Foot of a palletizing robot arm (1,075 kg plus 120 kg payload). Origin: turning axis at floor level, x forward, mm.
- Floor: M24 anchors at (±330, ±330), (±374, ±286), (±286, ±374).
- Reducer carrier: face at z 234, spigot 330, 18 M16 threads on a 280 circle, six at 16° steps about 60°, 180° and 300°, reached from below.
- Cable tube, 100 outside, pressed in from z 208 up; a 30 mm bundle reaches it from the rear.
- Plug housing behind: M6 screws at x −384, y ±70 and ±120, z 33.
- More M6 screws: cable clamp at (−362, ±32, 33), earth at (−364, ±95, 33), front guard at (244, ±36, 96) and, from below, cable tray at x −170 and 130, y ±190, z 40.
- The reducer's oil reaches the base inside a face seal 152 across, and drains to an M18x1.5 plug in front.
- Stop rod, 40 mm, across y at x −285, z 202; 292 free between its supports and 34 below its axis; its sliding stop takes 34 kN along y, 60 above the rod's axis.
- Zeroing cartridge M12x1, seat at (0, 286, 224).
- Turning parts pass above z 243 between radii 165 and 213, above z 221 from there out to 238, and above z 238 from there out to 311.
- Tipping 20 kN m, turning 9.8 kN m.
- Fork tines 150 x 60.
- 400 a year.

The base ties a 280 mm screw circle to anchors far outside it, and forks and cables must pass between. A ductile iron sand casting does this in one piece: one large core leaves the hollow and the cable window, and two straight ones leave the fork tunnels, which a 10 mm floor and a 16 mm wall close off from the hollow.

- Four corner feet, 35 mm thick, alone touch the floor, on milled soles.
- The deck under the carrier is 40 mm thick. Tipping puts 2 x 20,000/(18 x 0.14) = 15.9 kN on the worst M16, well below its preload.
- Side walls are about 16 mm.
- The tunnels are 168 x 82 mm, 580 mm between centres, and run right through.
- The rear window is 300 x 109 mm.
- Two ears hold the stop rod. At their root, 34 mm below the rod's axis, 34 kN gives about 100 MPa in an ear 87 wide and 28 thick. The load's lever of 60 mm above the rod bends the rod, which hands part of that moment to the nearer ear. With half of it, the root sees 34,000 x (34 + 30)/(87 x 28²/6) = 190 MPa, still below the 250 or so at which ductile iron yields.

The part in FreeCAD (millimetres):

```python
"""Base."""

import math
import FreeCAD as App
import Part
from FreeCAD import Vector

X, Y, Z = Vector(1, 0, 0), Vector(0, 1, 0), Vector(0, 0, 1)
STOCK = 3  # on cast faces that are machined
LEAD = 0.8  # lead-in chamfer
PRESS = 0.03  # on the radius of a pressed shaft
TOOLING = 8.5  # holes through which castings are screwed down for milling
PITCH = {3: 0.5, 4: 0.7, 5: 0.8, 6: 1, 8: 1.25, 10: 1.5, 12: 1.75, 16: 2, 20: 2.5}
CLEARANCE = {3: 3.4, 4: 4.5, 5: 5.5, 6: 6.6, 8: 9, 10: 11, 12: 13.5, 16: 17.5, 20: 22, 24: 25}


def evenly(count, first=0):
    return [first + 360 * k / count for k in range(count)]


def grouped(count, first, spread):
    return [middle + step for middle in evenly(count, first) for step in spread]


class RV1:
    carrier = 165
    rim = 238
    screw = 16
    screw_circle = 140
    angles = grouped(3, 60, (-40, -24, -8, 8, 24, 40))
    tube = 50


RV1_FACE = 234
FOOT, FOOT_HEIGHT, ANCHOR, ANCHOR_STEP = 415, 35, 330, 44
LIP, SLOT_LIP = 4, 6  # the rounded rims of the castings' openings, and of the fork slots
NECK_TOP, LEDGE_Z, POCKET_Z, SUMP_Z, DRAIN_FALL = 240, 33, 96, 231, 5
STOP_RADIUS, STOP_DECK, STOP_ROD_Z, STOP_ROD, STOP_GAP, STOP_EAR, EAR_TOP = 285, 168, 202, 20, 146, 30, 234
GAUGE_REACH = 48
GAUGE1_Z = 224


class TRUNK:  # clamps of the cable bundle
    span = 32


def polar(r, angle, u=0, v=0):
    return u + r * math.cos(math.radians(angle)), v + r * math.sin(math.radians(angle))


def facing(at, out):
    """The place at a point whose z looks along out."""
    across = Y if abs(out.x) > 0.7 else X
    up = out.cross(across)
    return App.Placement(Vector(at), App.Rotation(up.cross(out), up, out, "ZXY"))


def ring(r, angles, z):
    return [(*polar(r, a), z) for a in angles]


def arc(u, v, r, start, end, z):
    """An arc at height z round (u, v), between two angles."""
    first, middle, last = [Vector(*polar(r, a, u, v), z) for a in (start, (start + end) / 2, end)]
    return Part.Arc(first, middle, last).toShape()


def belt(circles, z=0):
    """The wire of a belt round circles (u, v, r), at height z."""
    if sum(a[0] * b[1] - a[1] * b[0] for a, b in zip(circles, circles[1:] + circles[:1])) < 0:
        circles = circles[::-1]
    pairs = list(zip(circles, circles[1:] + circles[:1]))
    normals = [math.degrees(math.atan2(b[1] - a[1], b[0] - a[0]) - math.acos((a[2] - b[2]) / math.dist(a[:2], b[:2]))) for a, b in pairs]
    edges = []
    for k, ((u, v, r), after) in enumerate(pairs):
        start, end = normals[k - 1], normals[k]
        edges.append(arc(u, v, r, start, start + (end - start) % 360, z))
        edges.append(Part.LineSegment(Vector(*polar(r, end, u, v), z), Vector(*polar(after[2], end, *after[:2]), z)).toShape())
    return Part.Wire(edges)


def oblong(u0, u1, v0, v1, r):
    """The corner circles of a rounded rectangle."""
    return [(u0 + r, v0 + r, r), (u1 - r, v0 + r, r), (u1 - r, v1 - r, r), (u0 + r, v1 - r, r)]


def pad(place, circles, height, draft=0, edge=0):
    """A block on a belt outline, drafted, with its far edge rounded."""
    inset = height * math.tan(math.radians(draft))
    if len(circles) == 1:
        u, v, r = circles[0]
        if draft:
            block = Part.makeCone(r, r - inset, height, Vector(u, v, 0))
        else:
            block = Part.makeCylinder(r, height, Vector(u, v, 0))
    elif draft:
        block = Part.makeLoft([belt(circles), belt([(u, v, r - inset) for u, v, r in circles], height)], True, True)
    else:
        block = Part.Face(belt(circles)).extrude(Z * height)
    if edge:
        block = block.makeFillet(edge, [e for e in block.Edges if e.BoundBox.ZMin > height - 0.01])
    return block.transformed(place.toMatrix())


def pad_z(circles, z0, z1, draft=0, edge=0):
    """A pad on circles (x, y, r) that grows from z0 to z1."""
    s = math.copysign(1, z1 - z0)
    return pad(facing((0, 0, z0), Z * s), [(x, y * s, r) for x, y, r in circles], abs(z1 - z0), draft, edge)


def pad_y(circles, y0, y1, draft=0, edge=0):
    """A pad on circles (x, z, r) that grows from y0 to y1."""
    s = math.copysign(1, y1 - y0)
    return pad(facing((0, y0, 0), Y * s), [(x, -z * s, r) for x, z, r in circles], abs(y1 - y0), draft, edge)


def pad_x(circles, x0, x1, draft=0, edge=0):
    """A pad on circles (y, z, r) that grows from x0 to x1."""
    s = math.copysign(1, x1 - x0)
    return pad(facing((x0, 0, 0), X * s), [(y, z * s, r) for y, z, r in circles], abs(x1 - x0), draft, edge)


def turned(profile):
    """A solid of revolution about z, through corners (r, z)."""
    corners = [Vector(r, 0, z) for r, z in profile]
    return Part.Face(Part.makePolygon(corners + corners[:1])).revolve(Vector(0, 0, 0), Z, 360)


def seat(at, out, r, height, mouth=0):
    """The cutter of a milled round face or bore: the middle of its floor, and the height of metal above it.
    mouth: the height of a fitting bore's lead-in."""
    wall = [(r, mouth - LEAD), (r + LEAD, mouth), (r + LEAD, height)] if mouth else [(r, height)]
    return turned([(0, 0), (r, 0), *wall, (0, height)]).transformed(facing(at, out).toMatrix())


def drilled(points, out, d, depth, tap=0, length=0):
    """The cutters of a set of holes."""
    r = d / 2
    mouth = [(r, -length), (tap / 2, -length), (tap / 2, 0.5)] if tap else [(r, 0.5)]
    drill = turned([(0, -depth - 0.3 * d), (r, -depth), *mouth, (0, 0.5)])
    return [drill.transformed(facing(p, out).toMatrix()) for p in points]


def tapped(points, out, size, length, pitch=None, depth=None):
    pitch = pitch or PITCH[size]
    return drilled(points, out, round(size - pitch + 0.01, 1), depth or length + 3 * pitch, size, length)


ANCHORS = [(sx * (ANCHOR + k * ANCHOR_STEP), sy * (ANCHOR - k * ANCHOR_STEP)) for sx in (1, -1) for sy in (1, -1) for k in (-1, 0, 1)]
FOOT_OUTLINE = [(FOOT - 25, 225, 25), (FOOT - 25, 288, 25), (288, FOOT - 25, 25), (225, FOOT - 25, 25), (215, 345, 20), (310, 205, 20)]
FRONT_POCKET = [(216, 52, 16), (216, -52, 16), (370, -135, 16), (370, 135, 16)]
BASE_PARTING = 12
TUBE_FLOOR = 208
RIB_Y = 190
RIB_Z = 40
BASE_CUTS = dict(
    soles=[pad_z([(sx * x, sy * y, r + 12) for x, y, r in FOOT_OUTLINE], 0, -STOCK - 1) for sx in (1, -1) for sy in (1, -1)],
    screw_face=[seat((0, 0, 194), -Z, RV1.screw_circle + 16, 4)],
    neck=[seat((0, 0, NECK_TOP), Z, 192, STOCK + 1)],
    register=[seat((0, 0, RV1_FACE), Z, RV1.carrier, 10, NECK_TOP - RV1_FACE)],
    tube_seat=[seat((0, 0, TUBE_FLOOR), Z, RV1.tube - 2 * PRESS, 24, SUMP_Z - TUBE_FLOOR)],
    sump=[seat((0, 0, SUMP_Z), Z, 70, 4)],  # the reducer's oil drains to a plug behind the front guard
    sump_hole=drilled([(63, 0, SUMP_Z)], Z, 10, 12),
    drain=tapped([(198, 0, 206)], App.Rotation(Y, DRAIN_FALL).multVec(X), 18, 17, 1.5, 138),
    washers=[seat((x, y, FOOT_HEIGHT - 2), Z, 23, 3) for x, y in ANCHORS],
    ledge=[pad_z(oblong(-500, -342, -190, 190, 40), LEDGE_Z, LEDGE_Z + 8)],
    deck=[pad_z(oblong(-346, -242, -STOP_GAP, STOP_GAP, 10), STOP_DECK, EAR_TOP + 2)],
    deck_tooling=drilled(ring(96, evenly(4, 45), RV1_FACE + STOCK), Z, TOOLING, 42),
    foot_tooling=drilled([(sx * 385, sy * 232, FOOT_HEIGHT) for sx in (1, -1) for sy in (1, -1)], Z, TOOLING, 40),
    anchors=drilled([(x, y, FOOT_HEIGHT - 2) for x, y in ANCHORS], Z, CLEARANCE[24], FOOT_HEIGHT),
    jacking=tapped([(320, s * 361, FOOT_HEIGHT) for s in (1, -1)], Z, 12, FOOT_HEIGHT + 4),
    carrier=drilled(ring(RV1.screw_circle, RV1.angles, RV1_FACE), Z, CLEARANCE[RV1.screw], 42),
    floor=tapped([(-384, y, LEDGE_Z) for y in (-120, -70, 70, 120)], Z, 6, 14, depth=23),
    holder=tapped([(-362, y, LEDGE_Z) for y in (-TRUNK.span, TRUNK.span)], Z, 6, 14, depth=23),
    guard=tapped([(244, y, POCKET_Z) for y in (-36, 36)], Z, 6, 12, depth=20),
    tray=tapped([(x, s * RIB_Y, RIB_Z) for x in (-170, 130) for s in (1, -1)], -Z, 6, 12),
    earth=tapped([(-364, y, LEDGE_Z) for y in (-95, 95)], Z, 6, 14, depth=23),
    rod=[hole for s in (1, -1) for hole in drilled([(-STOP_RADIUS, s * (STOP_GAP + STOP_EAR), STOP_ROD_Z)], Y * s, 2 * STOP_ROD, STOP_EAR + 2)],
    gauge=tapped([(0, RV1.rim + GAUGE_REACH, GAUGE1_Z)], Y, 12, 15, 1, GAUGE_REACH),
    rod_lock=tapped([(-STOP_RADIUS, STOP_GAP + STOP_EAR / 2, EAR_TOP)], Z, 8, 20, depth=25),
)


def lens(z, middle, corner, half, inset=0):
    """The base's plan at height z: bowed at front and rear, straight at the sides."""
    rise = middle - corner
    bow = (half ** 2 + rise ** 2) / (2 * rise)
    u = middle - bow
    r = 26
    # the middle of a corner's rounding, and the angle at which it meets the bow
    y = half - r
    x = u + math.sqrt((bow - r) ** 2 - y ** 2)
    a = math.degrees(math.atan2(y, x - u))
    bow, r = bow - inset, r - inset
    edges = []
    for s, turn in ((1, 0), (-1, 180)):
        edges.append(arc(s * u, 0, bow, turn - a, turn + a, z))
        edges.append(arc(s * x, s * y, r, turn + a, turn + 90, z))
        edges.append(Part.LineSegment(Vector(s * x, s * (y + r), z), Vector(-s * x, s * (y + r), z)).toShape())
        edges.append(arc(-s * x, s * y, r, turn + 90, turn + 180 - a, z))
    return Part.Wire(edges)


def new_edges(shape, parents):
    """The edges of a shape that lie on no edge of its parents."""
    old = Part.makeCompound([e for parent in parents for e in parent.Edges if not e.Degenerated])
    found = []
    for e in shape.Edges:
        if e.Degenerated:
            continue
        point = e.valueAt(e.FirstParameter + 0.4 * (e.LastParameter - e.FirstParameter))
        if Part.Vertex(point).distToShape(old)[0] > 0.01:
            found.append(e)
    return found


def base_casting():
    room = Part.makeLoft([lens(-10, 352, 224, 396), lens(184, 234, 112, 382)], True, True)
    room = room.fuse([
        pad_z([(0, 0, 122)], 180, 198, 3, 5),
        pad_z([(0, 0, 166)], 180, 194 - STOCK, 3, 5),
    ]).removeSplitter()
    room = room.cut(pad_z([(x, y, r + 18) for x, y, r in FRONT_POCKET], 200, POCKET_Z - 17, 2, 8))
    room = room.cut(pad_z(oblong(-300, -226, -185, 185, 10), 200, 148, 2))  # lintel of the cable window
    for s in (1, -1):
        room = room.cut(pad_z([(-340, s * RIB_Y, 11), (340, s * RIB_Y, 11)], 200, RIB_Z, 1.5))
        room = room.cut(pad_x(oblong(s * 310 - 120, s * 310 + 120, 88, 220, 12), -400, 400))  # floor of a fork slot

    base = Part.makeLoft([lens(28, 351, 223, 409), lens(200, 245, 122, 397), lens(222, 197, 150, 140)], True, True)
    base = base.makeFillet(14, [e for e in base.Edges if abs(e.CenterOfMass.z - 200) < 1])
    flange = [lens(BASE_PARTING, 368, 240, FOOT - 2), lens(BASE_PARTING + 19, 368, 240, FOOT - 2, 19 * math.tan(math.radians(3)))]
    blocks = [
        Part.makeLoft(flange, True, True),
        pad_z([(0, 0, 188)], 205, NECK_TOP + STOCK, 3),
        pad_z(oblong(-335, -180, -180, 180, 20), BASE_PARTING, STOP_DECK + STOCK, 1.5),  # tower of the trailing stop
        pad_y([(0, GAUGE1_Z - 1, 11), (-12, 208, 4), (12, 208, 4)], RV1.rim + 8, RV1.rim + GAUGE_REACH),  # lug of the zeroing cartridge
        pad_z(oblong(-402, -300, -150, 150, 14), BASE_PARTING, LEDGE_Z + STOCK, 3),
    ]
    for s in (1, -1):
        y = s * (STOP_GAP + (STOP_EAR - STOCK) / 2 - 1)
        blocks.append(pad_z(oblong(-323, -236, y - 16, y + 16, 8), STOP_DECK - 5, EAR_TOP, 1.5))
    for block in blocks:
        base = base.fuse(block).removeSplitter()
    base = base.cut(room)
    feet = [pad_z([(sx * x, sy * y, r) for x, y, r in FOOT_OUTLINE], BASE_PARTING, z, 2) for sx in (1, -1) for sy in (1, -1) for z in (-STOCK, FOOT_HEIGHT)]
    base = base.fuse(feet).removeSplitter()

    pocket = pad_z([(x, y, r + 5) for x, y, r in FRONT_POCKET], 250, POCKET_Z, 2, 8)
    opened = base.cut(pocket)
    base = opened.makeFillet(LIP, new_edges(opened, [base, pocket]))
    slots = [pad_x(oblong(y - 84, y + 84, 98, 180, 22), -400, 400) for y in (-290, 290)]  # fork slots
    opened = base.cut(slots)
    base = opened.makeFillet(SLOT_LIP, new_edges(opened, [base, *slots]))
    base = base.cut(pad_x(oblong(-150, 150, 40, 149, 16), -400, -170))  # cable window
    base = base.cut(pad_z([(0, 0, RV1.carrier - STOCK)], 250, RV1_FACE + STOCK, 3))
    return base.cut(pad_z([(0, 0, 46)], 250, 190, 2))


result = base_casting().cut([cutter for cutters in BASE_CUTS.values() for cutter in cutters])
Part.show(result)
```
